On each side of a delivery robot a coil spring presses a wheel rocker down, and this part holds the spring's upper end. Take the spring's axis and the top face of the chassis plate as datum. The plate, 6 mm thick and free to be tapped, ends 26 mm inboard of the axis, so there is nothing beneath the spring but the rocker. The upper spring seat, 42 mm across, needs a level face 51 mm above the plate, with an M6 thread on the axis for a rubber stop.

The spring pushes up with 40 to 220 N. If a wheel rides over a hump, the stop raises this to 1.4 kN, rarely. A wheel liner begins 29 mm outboard, an electric unit 99 mm inboard, and a lid lies 77 mm above the plate. 1,000 a year; it must come off for a spring change.

The support has to reach out past the plate's edge, so it becomes a Z: a foot on the plate, an upright web and an arm over the spring. One strip of 8 mm S235, 50 mm wide, is cut by laser and bent twice round an inside radius of 12 mm. The width covers the 42 mm seat. Along the arm the web's place decides: the bend starts 22 mm inboard of the spring's axis, and the seat reaches 21 mm. With the web 3 mm further out, the seat's rim would foul the curve by 0.2 mm and the seat would tilt.

Two M6 screws hold the foot, 61 mm inboard of the spring. Their holes end 3.7 mm short of the bend, which would pull them oval if they were cut with the strip, so they are drilled after bending. The weakest section runs through their holes: 36.8 × 8²/6 = 393 mm³. The spring's 220 N gives 34 MPa there. The rare 1.4 kN gives 85,400 N mm, or 218 MPa, just under the steel's 235. That is enough for an occasional knock, but it leaves no reserve for a heavier robot.

The arm ends 8 mm short of the liner. Taking out the two screws frees bridge and spring together. The robot must first be jacked up until the wheel hangs. Even then the spring pushes with 40 N, so the bridge is held down by hand while the screws come out.

The model, in CadQuery:

```python
"""Spring bridge. x runs outboard from the robot's middle and z up from the floor: the spring's axis stands at x = 211, y = 0, and the plate's top face lies at z = 109."""

import cadquery as cq

FRAME_T = 6
TOP_Z = 103
TOP = TOP_Z + FRAME_T
ARM_X = 205
ARM_T = 12
ARM_MID = ARM_X + ARM_T / 2
TAIL_Z = (64, 82)
SEAT_T = 3
SPRING_FITTED = 72
BRIDGE_T, BRIDGE_R, BRIDGE_X, BRIDGE_SCREW_X = 8, 12, (126, 173, 232), 150  # the web stands so far in that the upper bend clears the spring's seat
BRIDGE_Z, BRIDGE_W = TAIL_Z[1] + 2 * SEAT_T + SPRING_FITTED, 50


def holes(points, d, low, high):
    return cq.Workplane("XY", origin=(0, 0, low)).pushPoints(points).circle(d / 2).extrude(high - low)


CLEAR = {3: 3.4, 4: 4.5, 5: 5.5, 6: 6.6, 8: 9}


def corners(*points):
    """The edges across the sheet that stand at the given (x, z) points."""
    first, second = [cq.selectors.NearestToPointSelector((x, 0, z)) for x, z in points]
    return first + second


BRIDGE_SCREWS, BRIDGE_THREADS = [(BRIDGE_SCREW_X, y) for y in (13, -13)], [(ARM_MID, 0)]

(foot, web, tip), half = BRIDGE_X, BRIDGE_T / 2
bridge = (
    cq.Workplane("XZ")
    .polyline([
        (foot, TOP),
        (web + half, TOP),
        (web + half, BRIDGE_Z),
        (tip, BRIDGE_Z),
        (tip, BRIDGE_Z + BRIDGE_T),
        (web - half, BRIDGE_Z + BRIDGE_T),
        (web - half, TOP + BRIDGE_T),
        (foot, TOP + BRIDGE_T),
    ])
    .close()
    .extrude(BRIDGE_W / 2, both=True)
)

# the inside and the outside of the two bends
bridge = bridge.edges(corners((web - half, TOP + BRIDGE_T), (web + half, BRIDGE_Z))).fillet(BRIDGE_R)
bridge = bridge.edges(corners((web + half, TOP), (web - half, BRIDGE_Z + BRIDGE_T))).fillet(BRIDGE_R + BRIDGE_T)

bridge = bridge.cut(holes(BRIDGE_SCREWS, CLEAR[6], TOP, TOP + BRIDGE_T))  # drilled after bending
bridge = bridge.cut(holes(BRIDGE_THREADS, 6, BRIDGE_Z, BRIDGE_Z + BRIDGE_T))

result = bridge
```
